We need the canopy of a 33 g toy quadcopter, 100,000 a year. Heights are from the ground, x forward from the centre. It meets the lower shell at 13.5 mm, on an outline 35 mm wide at the waist whose four diagonal arms narrow to 7.8 mm and end 55 mm out. That shell has holes for 1.4 mm screws at (±7.6, ±14.1) and 1.2 mm screws 52.2 mm out on the diagonals, under pockets 3.0 and 2.6 mm wide, 0.8 mm deep. Upright 7 mm motor cans at (±32.5, ±32.5) rise to 24 mm and take a 40 N upward pull. Cover a board and aerial reaching 22 mm, hold down the battery's roof at 14.95 mm (x = ±7.6, y = ±12) and 3 mm lamps lying at 12.3 mm, 26 mm out on the diagonals, and leave a rear opening 20.6 mm wide up to 16.4 mm. It will fall from 1.5 m.

The canopy has to close the craft and steady four motors at once, so it is pressed straight down over the cans. It is injection moulded in ABS with a 0.95 mm wall, and its inside opens straight downward for the core.

Each can passes through a 7.2 mm bore with five crush ribs. Their tips lie on a 6.8 mm circle, so a 7.0 mm can flattens each by 0.1 mm. They have full height from 15.9 to 19.2 mm, to steady the can against tilting. A rib across each arm keeps the lamp down.

Spigots of 2.8 and 2.4 mm drop into the lower shell's pockets with 0.2 mm of play and locate the seam. They are cored at 1.1 and 0.95 mm for the screws to cut their own thread. Four ribs reach down to 14.95 mm and hold the battery's roof. The crown is at 24 mm, which leaves about 1 mm over the aerial.

The model, in build123d:

```python
"""Upper shell."""

import functools
import math
from build123d import *

MOTOR_PITCH = 65
MOTOR_U = MOTOR_PITCH / math.sqrt(2)
ARM_ANGLES = (45, 135, 225, 315)  # front left, rear left, rear right, front right
SEAM = 13.5
WALL = 0.95
DRAFT, SHUT_DRAFT = 1, 3  # on the plastic, and where the steel of core and cavity shut on each other
RIB, LEAD_IN = 0.9, 0.3
PLAY = 0.2  # on the diameter of a moulded seat
REACH = 7  # ribs and blocks are drawn this far out, and trimmed to the skin
STATIONS = [
    (12.3, 12.3, 0, (5.3, 0.89, 2.0), (24.0, 0.88, 1.1)),  # waist
    (15.6, 9.4, 8, (5.3, 0.87, 1.8), (23.3, 0.87, 1.1)),
    (19.5, 6.9, 15.5, (5.7, 0.78, 1.5), (21.3, 0.85, 1.1)),
    (24, 5.0, 22.4, (6.7, 0.72, 1.3), (19.1, 0.84, 1.1)),
    (29, 3.9, 28.6, (7.5, 0.68, 1.2), (17.9, 0.84, 1.1)),  # neck
    (34, 3.9, 33.8, (6.8, 0.66, 1.2), (17.7, 0.85, 1.2)),
    (38, 4.8, 37.8, (4.3, 0.64, 1.4), (18.0, 0.86, 1.5)),
    (42, 5.8, 41.4, (1.3, 0.66, 2.2), (18.3, 0.88, 1.9)),
    (46, 6.1, 44.2, (1.0, 0.74, 2.6), (18.3, 0.88, 2.0)),  # motor
    (49.5, 5.2, 45.6, (1.0, 0.80, 2.4), (18.3, 0.88, 2.0)),
    (52.5, 3.4, 46.4, (1.0, 0.72, 2.3), (18.3, 0.90, 2.0)),
    (54.4, 1.7, 47.0, (1.0, 0.62, 2.2), (18.3, 0.91, 2.0)),
    (55.1, 0, 47.5, (1.0, 0.56, 2.2), (18.3, 0.91, 2.0)),  # point of the pod
]
CONTOURS, ROOM_PAST = 20, 0.3
UPPER = 1
CAN_D, CAN_TOP = 7, 24
MOTOR_BORE, CRUSH, GRIP_RIBS = CAN_D + PLAY, 0.1, 5  # the can crushes the tip of each rib by CRUSH
SLEEVE_D, SLEEVE_TOP = 8.8, 19.2
HOOD_U, HOOD_L, HOOD_W, HOOD_TOP = 40, 6.4, 4.4, 20.6
UPPER_GRIP_Z = 15.9
GRIP_RAMP = 1.4
UPPER_NOSE_U = 50.8
BODY_SCREW_X = 7.6
BODY_SCREW_Y = 14.1
POD_SCREW_U = 52.2
BODY_PILOT, SMALL_PILOT = 1.1, 0.95
BOSS_D, SMALL_BOSS_D, SPIGOT_H = 2.8, 2.4, 0.8
BODY_PILOT_END = 19.2
POD_PILOT_END = 17
CELL_W = 20
CELL_H = 7.5
BELLY = 5
CELL_Z = BELLY + WALL
BAY_W, BAY_H = CELL_W + 0.6, CELL_H + 0.5
MOUTH_X = -13.3
MOUTH_L = 13
BOARD_L = 28
BOARD_Z = 16.4
DECK_T, DECK_Z = 1, CELL_Z + BAY_H
DECK_TOP = DECK_Z + DECK_T
WING_Y = 12.4
WING_HOLD = 0.8
LAMP_U = 23.5
LAMP_Z = 12.3
LAMP_D = 3
LAMP_FLANGE_L = 1
PIP_D = 1.2
PIP_H = 0.3
ARMS = [Rot(0, 0, angle) for angle in ARM_ANGLES]
BODY_SCREWS = [(sx * BODY_SCREW_X, sy * BODY_SCREW_Y) for sx in (1, -1) for sy in (1, -1)]


def flank_point(k, side, t):
    """The point at t of station k's conic, from the seam (0) to the keel or crown (1)."""
    column = 4 if side == UPPER else 3
    before, station, after = STATIONS[abs(k - 1)], STATIONS[k], STATIONS[min(k + 1, len(STATIONS) - 1)]
    (u, v, middle), (z, corner, fullness) = station[:3], station[column]
    slope = (after[column][0] - before[column][0]) / (after[2] - before[2]) if k else 0
    reach = (u - middle) * corner
    a, b, c = (1 - t) ** 2, 2 * fullness * t * (1 - t), t * t
    return (Vector(u, v, SEAM) * a + Vector(middle + reach, v * corner, z + slope * reach) * b + Vector(middle, 0, z) * c) / (a + b + c)


def flank_loft(rows):
    """One flank of one arm, lofted through contours so that it meets both mirror planes without a crease. Gives the face and its seam line."""
    contours = []
    for k, row in enumerate(rows):
        tangents = []
        for end, step, square in ((0, row[1] - row[0], Vector(1, -1).normalized()), (-1, row[-1] - row[-2], Vector(0, 1))):
            down = (rows[min(k + 1, CONTOURS)][end] - rows[max(k - 1, 0)][end]).normalized()
            lean = down * down.dot(step) * (k / CONTOURS) ** 3
            tangents.append(Vector(step.X, 0, 0) if k == CONTOURS else square * square.dot(step) + lean)
        contours.append(Edge.make_spline(row, tangents, parameters=list(range(len(row))), scale=False))
    return Shell.make_loft([Wire([line]) for line in contours]).face(), contours[0]


@functools.cache
def flank(side, inset):
    """The outer flank, or the one that lies inset behind it."""
    levels = [0.35 * (1 - math.cos(math.pi * k / CONTOURS)) + 0.3 * k / CONTOURS for k in range(CONTOURS + 1)]
    if not inset:
        return flank_loft([[flank_point(k, side, t) for k in range(len(STATIONS))] for t in levels])
    outer, steps = flank(side, 0)[0], 2 * (len(STATIONS) - 1)
    inward = -math.copysign(inset, outer.normal_at(0.5, 0.5).Y)
    rows = []
    for t in levels[:-1]:
        row = []
        for s in (i / steps for i in range(steps + 1)):
            level = min(1, 3 * (s * t) ** 6)  # the pod's floor and roof are flat inside
            row.append(outer.position_at(s, t) + outer.normal_at(s, t) * inward * (1 - level) - Vector(0, 0, side * inset * level))
        waist = (row[0].X + row[0].Y) / 2
        row[0], row[-1] = Vector(waist, waist, row[0].Z), Vector(row[-1].X, 0, row[-1].Z)
        rows.append(row)
    rows[0] = [a + (b - a) * ((SEAM - side * ROOM_PAST - a.Z) / (b.Z - a.Z)) for a, b in zip(rows[0], rows[2])]
    keel = [outer.position_at(i / steps, 1) for i in range(steps + 1)]
    ways = [Vector(1, 0), *((b - a).normalized() for a, b in zip(keel, keel[2:])), Vector(1, 0)]
    return flank_loft([*rows, [p + Vector(way.Z, 0, -way.X) * side * inset for p, way in zip(keel, ways)]])


@functools.cache
def skin(side, inset=0):
    """The solid between the seam plane and eight flanks: the outside of a shell, or with inset its room."""
    faces, seam = ([half.rotate(Axis.Z, angle) for half in (shape, shape.mirror(Plane.XZ)) for angle in ARM_ANGLES] for shape in flank(side, inset))
    return Solid(Shell([*faces, Face(Wire(seam))]))


def post(d, z_small, z_large):
    """A drafted round post, d across at z_small and growing toward z_large."""
    grown = d / 2 + abs(z_large - z_small) * math.tan(math.radians(DRAFT))
    with BuildPart() as part:
        with BuildSketch(Plane.XZ):
            Polygon((0, z_small), (d / 2, z_small), (grown, z_large), (0, z_large), align=None)
        revolve(axis=Axis.Z)
    return part.part


def wedge(x0, x1, y0, y1, z_small, z_large, draft=DRAFT):
    """A drafted block that has these sizes at z_small and grows toward z_large."""
    with BuildPart() as part:
        for z in (z_small, z_large):
            grow = 2 * abs(z - z_small) * math.tan(math.radians(draft))
            with BuildSketch(Plane.XY.offset(z)), Locations(((x0 + x1) / 2, (y0 + y1) / 2)):
                Rectangle(abs(x1 - x0) + grow, abs(y1 - y0) + grow)
        loft(ruled=True)
    return part.part


def on_arms(*shapes):
    return [arm * shape for arm in ARMS for shape in shapes]


def hood(inset=0):
    """The bump on the inner side of a collar, or with inset its room."""
    length = HOOD_L - 2 * inset - (0.9 if inset else 0)
    with BuildPart() as part:
        with BuildSketch(Plane.XY.offset(HOOD_TOP - inset)), Locations((HOOD_U - HOOD_L / 2 + inset + length / 2, 0)):
            RectangleRounded(length, HOOD_W - 2 * inset, 1.7 - inset)
        extrude(amount=-3.8 - 1.5 * inset, taper=-3 * DRAFT)
        fillet(part.edges().group_by(Axis.Z)[-1], 0.8 - inset / 2)
    return part.part


def rear_gap():
    """The gap in the rear wall for the battery and the end of its roof. Its top edge keeps the power leads below it in place."""
    return wedge(MOUTH_X - MOUTH_L, -BOARD_L / 2, -BAY_W / 2, BAY_W / 2, BOARD_Z, SEAM - 1, SHUT_DRAFT)


def crush_rib(z_clear, z_full, z_end):
    """A V-shaped rib about a motor's axis, which ramps up from outside the bore to its full height"""
    tip = CAN_D / 2 - CRUSH
    with BuildPart() as part:
        for z, x in ((z_clear, MOTOR_BORE / 2 + 0.1), (z_full, tip), (z_end, tip)):
            with BuildSketch(Plane.XY.offset(z)):
                Polygon((x, 0), (x + RIB / 2, -RIB / 2), (x + RIB / 2, RIB / 2), align=None)
        loft(ruled=True)
    return part.part


def motor_bore():
    """The can's seat in the upper shell: a clear bore with a lead-in, and crush ribs"""
    r = MOTOR_BORE / 2
    with BuildPart() as part:
        with BuildSketch(Plane.XZ):
            Polygon((0, SEAM), (r + 0.4, SEAM), (r + 0.4, SEAM + 0.4), (r + 0.04, SEAM + 1.2), (r, SLEEVE_TOP - 2.4), (r, HOOD_TOP + 1), (0, HOOD_TOP + 1), align=None)
        revolve(axis=Axis.Z)
        with PolarLocations(0, GRIP_RIBS):
            add(crush_rib(UPPER_GRIP_Z - GRIP_RAMP, UPPER_GRIP_Z, HOOD_TOP + 2), mode=Mode.SUBTRACT)
    return part.part


def spigots():
    """The place and diameter of the spigot round each screw that closes the shells"""
    return [*((Pos(x, y), BOSS_D) for x, y in BODY_SCREWS), *((arm * Pos(POD_SCREW_U, 0), SMALL_BOSS_D) for arm in ARMS)]


def pilot(d, mouth, end):
    """A cored hole for a self-tapping screw, d across where the thread begins"""
    way, taper = math.copysign(1, end - mouth), abs(end - mouth) * math.tan(math.radians(DRAFT / 2))
    with BuildPart() as part:
        with BuildSketch(Plane.XZ):
            Polygon((0, mouth - way * 0.1), (d / 2 + LEAD_IN, mouth - way * 0.1), (d / 2, mouth + way * LEAD_IN), (d / 2 - taper, end), (0, end), align=None)
        revolve(axis=Axis.Z)
    return part.part


@functools.cache
def make_upper_shell():
    """The canopy, pressed down over the four cans."""
    with BuildPart() as pod:
        add(wedge(UPPER_NOSE_U, UPPER_NOSE_U + REACH, -REACH, REACH, SEAM, SLEEVE_TOP))  # nose for the screw
        with Locations((MOTOR_U, 0)), PolarLocations(0, GRIP_RIBS):
            add(wedge(CAN_D / 2 - 0.3, REACH, -RIB / 2, RIB / 2, SEAM + 0.5, SLEEVE_TOP))  # backs a crush rib

    with BuildPart() as fittings:
        over_lamp = LAMP_U + 2 * LAMP_FLANGE_L
        add(on_arms(pod.part, wedge(over_lamp, over_lamp + RIB, -REACH, REACH, LAMP_Z + (LAMP_D + PLAY) / 2, CAN_TOP)))  # keeps the lamp in its cradle
        for x, y in BODY_SCREWS:
            add(wedge(x - RIB / 2, x + RIB / 2, y, y * 1.4, SEAM + 0.5, CAN_TOP))
            add(wedge(x - RIB / 2, x + RIB / 2, math.copysign(WING_Y - WING_HOLD, y), y, DECK_TOP, CAN_TOP))  # holds down the deck, which is the battery's roof
            add(Pos(x, y) * post(BOSS_D, SEAM - SPIGOT_H, CAN_TOP))
        add(skin(UPPER, WALL / 2), mode=Mode.INTERSECT)

    with BuildPart() as sleeve:
        add(post(SLEEVE_D, SLEEVE_TOP, SLEEVE_TOP - 2))
        fillet(sleeve.edges().group_by(Axis.Z)[-1], 0.3)

    with BuildPart() as shell:
        add([skin(UPPER), *on_arms(hood(), Pos(MOTOR_U, 0) * sleeve.part)])
        add([arm * Pos(HOOD_U, 0) * post(PIP_D, HOOD_TOP + PIP_H, HOOD_TOP - PIP_H) for arm in ARMS[::2]])
        add([skin(UPPER, WALL), *on_arms(hood(WALL))], mode=Mode.SUBTRACT)
        add(fittings.part)
        add([place * post(d, SEAM - SPIGOT_H, SEAM) for place, d in spigots()])
        add(on_arms(Pos(MOTOR_U, 0) * motor_bore()), mode=Mode.SUBTRACT)
        add(rear_gap(), mode=Mode.SUBTRACT)
        add([*(Pos(x, y) * pilot(BODY_PILOT, SEAM - SPIGOT_H, BODY_PILOT_END) for x, y in BODY_SCREWS),
             *on_arms(Pos(POD_SCREW_U, 0) * pilot(SMALL_PILOT, SEAM - SPIGOT_H, POD_PILOT_END))], mode=Mode.SUBTRACT)
    return shell.part


result = make_upper_shell()
```
